Please design the free-running wheel that guides a toy's track at its front end. Take the end face of the frame's axle boss as zero and measure outward.

The axle is an M3 pan-head screw fixed in the boss. The underside of its head is at 16.4, and the head is 5.6 across and 2.4 high. The track is centred at 10.4. Its links have a pitch of 8.5, are 4.4 thick and are hinged at mid-thickness. Each link has an inner lug 8 wide, 3 long, 1.4 high and 0.6 long at the tip. Twelve links make one turn. The track is slid on from outside, after which a ring with a 12.2 bore is glued on from 14.7 to 18.9 to keep it there.

At a stall each run of track pulls with about 6 N. Speed is 87 rpm. Each toy has two, so 40 a year. Dry floors, indoors.

The wheel only guides, so it is a plain PLA drum on a screw. A ball bearing is not worth its cost at 87 rpm and 12 N.

The grooves are spaced for a pitch of 8.6 mm, 0.1 mm longer than a taut link, which puts the hinges on a radius of 16.6 mm. The rim's radius is 13.8 mm, 0.05 mm below the inner faces of links that lie so. Twelve grooves, 4.6 mm wide at the mouth and 1.7 mm deep, take the lugs with 0.35 mm left under the tips. Their 8.6 mm length leaves 0.3 mm on each side of a lug, and this is what keeps the track in line.

The grooves are open toward the outside, so that the track slides on. Beyond them a 12 mm spigot centres the ring. A 6.6 mm counterbore takes the screw's head, and the wheel has 0.3 mm of play at each end. Midway in this play the head lies 0.1 mm below the outer face; with the wheel pushed in it stands 0.2 mm proud, which does no harm.

It is printed on its inner face with the grooves upright, so nothing needs support. The bore is drilled to 3.1 mm and bears over 15.8 mm.

The model, in build123d:

```python
"""Front wheel. Its inner face is on z = 0, 0.3 outward of the boss's end face, and z points outward.
TRACK_X, RING_X, WHEEL_IN, WHEEL_OUT and AXLE_SEAT are measured from the toy's middle, 24.6 inward of the boss's end face."""

import math
from build123d import *

M3_RUN = 3.1
HEAD_BORE = 6.6
END_PLAY = 0.3
LEAD_IN = 0.4
LINK_PITCH = 8.5
LINK_T = 4.4
TRACK_X = 35
LUG_W = 8
LUG_H = 1.4
LUG_SIDE = 0.3
POCKET_MOUTH, POCKET_FOOT = 4.6, 2.2
POCKETS = 12
POCKET_PITCH = LINK_PITCH + 0.1  # longer than a taut link, so that each lug enters unloaded
PIN_R = POCKET_PITCH / 2 / math.sin(math.pi / POCKETS)
LINK_TURN = 2 * math.degrees(math.asin(LINK_PITCH / 2 / PIN_R))
WHEEL_R = PIN_R * math.cos(math.radians(LINK_TURN / 2)) - LINK_T / 2 - 0.05
WHEEL_IN, WHEEL_OUT, AXLE_SEAT = 24.9, 43.5, 41
RING_X, SPIGOT = TRACK_X + LUG_W / 2 + LUG_SIDE, 12  # guide ring
cone = LEAD_IN

seat, end = RING_X - WHEEL_IN, WHEEL_OUT - WHEEL_IN
groove = LUG_W + 2 * LUG_SIDE
with BuildPart() as wheel:
    with BuildSketch(Plane.XZ):
        Polygon((0, 0), (WHEEL_R - cone, 0), (WHEEL_R, cone), (WHEEL_R, seat - LEAD_IN), (WHEEL_R - LEAD_IN, seat), (SPIGOT / 2, seat),
                (SPIGOT / 2, end - LEAD_IN), (SPIGOT / 2 - LEAD_IN, end), (0, end), align=None)
    revolve(axis=Axis.Z)
    with BuildSketch(Plane.XY.offset(seat)):
        with PolarLocations(WHEEL_R, POCKETS):
            mouth, foot, depth = POCKET_MOUTH / 2, POCKET_FOOT / 2, LUG_H + END_PLAY
            Polygon((0, -mouth), (0, mouth), (-depth, foot), (-depth, -foot), align=None)
    extrude(amount=-groove, mode=Mode.SUBTRACT)
    with Locations((0, 0, end)):
        CounterBoreHole(M3_RUN / 2, HEAD_BORE / 2, WHEEL_OUT - AXLE_SEAT + END_PLAY)

result = wheel.part
```
